- Faces one side of the plate that carries a robot's left gearmotor. It is glued to a 4 mm plywood core, which is cut to match it and centres motor and pins.
- Datum: y from the drive end, z from the floor, in mm.
- Gearmotor axis at 109.5/135.5: 25 mm pilot, four M4 screws on a 35 mm circle at 45°.
- The other motor's tail, 42.4 mm across, passes through at 50.5/135.5.
- Spacer blocks behind: y 0 to 14, z 125 to 165; and y 154 to 168, z 85 to 165. M4 bolts at 7/156, 7/135, 161/135 and 161/100; 4 mm pins at 7/145 and 161/145.
- Two 2.6 mm motor leads are tied under the lower edge at y 135, with a 2.5 mm tie.
- Load: 0.68 kg motor hung by its face, 3.5 N m, 98 N sideways at the shaft.
- Room: y 0 to 250, z 79 to 175, save for a 12 mm square cross bar that runs right under the front block, at y 2 to 14, z 113 to 125.
- Needed: two a year.

A motor hung by its face bends the plate, so the stiff material belongs at the surfaces. A 0.5 mm sheet of 5052-H32 on each side of the core puts it there at little weight. It is laser-cut flat, and the same blank serves both sides.

The outline runs from y = 0 to 182 and from z = 85 to 165, which covers both blocks. The lower front corner is cut away at 45°, since the front block ends at z = 125 and the cross bar passes right below it.

The pilot hole is 25.5 mm and the pin holes are 4.5 mm: the wood centres these parts and the skin must clear them. The other motor gets a 44.5 mm hole, about 1 mm of air all round, so it can be slid through at assembly without bearing on the plate. A 3.4 mm hole at 135/91, 6 mm above the lower edge, takes the cable tie.

The model, in FreeCAD:

```python
"""Left motor skin, drawn flat: x here is y from the drive end, y here is z from the floor, and the thickness runs along z."""

import math

import FreeCAD as App
import Part
from FreeCAD import Vector

SKIN = 0.5
BLOCK_D = 14
LENGTH = 550
TOP = 175
DECK = 165
STEP_Y = 168
CHIN_Y, CHIN_Z = 17, 125  # from here the lower edge falls at 45 degrees
MOTOR_PLATE_L, MOTOR_PLATE_Z = 182, 85
M4_HOLE, M3_HOLE = 4.5, 3.4
SKIN_PLAY = 0.5
BLOCKS = {
    "End block": (BLOCK_D / 2, DECK, DECK - CHIN_Z, (9, 30)),
    "Bay block": (STEP_Y - BLOCK_D / 2, DECK, DECK - MOTOR_PLATE_Z, (30, 65)),
    "Middle block": (373, TOP, 105, (22, 87)),
    "Tail block": (LENGTH - BLOCK_D / 2, TOP, 50, (14, 29)),
}
GEAR_BAY_BLOCKS = ("End block", "Bay block")
LOCATING_PIN_D, LOCATING_PIN_DOWN = 4, 20  # a pin through each of these blocks, this far below its top
PILOT_D = 25
MOTOR_PCD = 35
TAIL_HOLE_D = 44.5
TIE = (135, MOTOR_PLATE_Z + 6)
GEAR_CENTRES = 29.5
DRIVE_Y = 80
DRIVE_Z = 135.5
MOTOR_Y = {1: DRIVE_Y - GEAR_CENTRES, -1: DRIVE_Y + GEAR_CENTRES}


def block_bolts(*names):
    return [(BLOCKS[n][0], BLOCKS[n][1] - down) for n in names for down in BLOCKS[n][3]]


LOCATING_PINS = [(BLOCKS[name][0], BLOCKS[name][1] - LOCATING_PIN_DOWN) for name in GEAR_BAY_BLOCKS]


def disc(x, y, diameter):
    circle = Part.Circle(Vector(x, y, 0), Vector(0, 0, 1), diameter / 2)
    return Part.Face(Part.Wire(circle.toShape()))


def motor_profile(side, play):
    """Each motor plate carries one gearmotor by its face, and lets the tail of the other through."""
    points = [(0, DECK), (0, CHIN_Z), (CHIN_Y, CHIN_Z), (CHIN_Y + CHIN_Z - MOTOR_PLATE_Z, MOTOR_PLATE_Z),
              (MOTOR_PLATE_L, MOTOR_PLATE_Z), (MOTOR_PLATE_L, DECK), (0, DECK)]
    outline = Part.Face(Part.makePolygon([Vector(x, y, 0) for x, y in points]))

    holes = [disc(MOTOR_Y[side], DRIVE_Z, PILOT_D + play)]
    for angle in (45, 135, 225, 315):
        a = math.radians(angle)
        holes.append(disc(MOTOR_Y[side] + MOTOR_PCD / 2 * math.cos(a),
                          DRIVE_Z + MOTOR_PCD / 2 * math.sin(a), M4_HOLE))
    holes.append(disc(MOTOR_Y[-side], DRIVE_Z, TAIL_HOLE_D))
    holes += [disc(x, y, M4_HOLE) for x, y in block_bolts(*GEAR_BAY_BLOCKS)]
    holes += [disc(x, y, LOCATING_PIN_D + play) for x, y in LOCATING_PINS]
    holes.append(disc(*TIE, M3_HOLE))
    return outline.cut(holes).Faces[0]


profile = motor_profile(-1, SKIN_PLAY)
thickness = SKIN

result = profile.extrude(Vector(0, 0, thickness))
Part.show(result)
```
